Wanted: a link between a fixed plate and the rod of the air cylinder that balances a measuring ram. The ram runs on air bearings and is accurate to microns, so the rod must not push it sideways, even if plate and cylinder are a tenth of a millimetre out of line.

Distances run down from the plate's underside. The plate is 8 mm thick with an M6 thread through it. The rod has an M6 end that reaches up to 43 mm, threaded over 14 mm, and takes a thin lock nut. With the ram at its highest the cylinder's gland comes up to 95 mm.

The pull is always downward, 38 N in use and 70 N at most. Both ends have to be tightened with a spanner. It works indoors under a cover. Yearly number: 300.

The load is pure tension, so the link can be thin enough to bend. A neck 3 mm in diameter and 25 mm long carries 70 N at 10 MPa. If the gland is 0.1 mm off line, 75 mm below the neck's middle, the neck pushes back with only about 0.6 N. A neck as thick as the 6 mm rod would be 16 times as stiff. A ball joint would bend more freely, but it has friction and play.

Turned from 10 mm hexagon bar, the piece has spanner flats at both ends without any milling. The upper hexagon is 8 mm high and seats against the plate, under an M6 stud with a relief at its root. The lower one is 20 mm long with a 14 mm deep M6 thread. It ends 53 mm below the plate, so the rod engages by 10 mm and leaves thread for the lock nut. I cut the neck last, while the bar is still stiff. C45, blackened.

The model, in CadQuery:

```python
"""Hanger. Its thin neck lets the balance cylinder's rod follow the ram without pushing it aside."""

import math
import cadquery as cq

SPINE_T = 8
ROD_D = 6
HANGER_HEX, HANGER_NECK, HANGER_L, HANGER_ENDS = 10, 3, 53, (20, 8)

socket, shoulder = HANGER_ENDS
hex_corners = 2 * HANGER_HEX / math.sqrt(3)
hanger = (
    cq.Workplane("XY", origin=(0, 0, -HANGER_L))
    .polygon(6, hex_corners)
    .extrude(socket)
    .faces(">Z")
    .workplane()
    .circle(HANGER_NECK / 2)
    .extrude(HANGER_L - socket - shoulder)
    .faces(">Z")
    .workplane()
    .polygon(6, hex_corners)
    .extrude(shoulder)
    .faces(">Z")
    .workplane()
    .circle((ROD_D - 1.6) / 2)
    .extrude(2)
    .faces(">Z")
    .workplane()
    .circle(ROD_D / 2)
    .extrude(SPINE_T - 2)
    .faces("<Z")
    .workplane()
    .hole(ROD_D, 14)
)

result = hanger
```
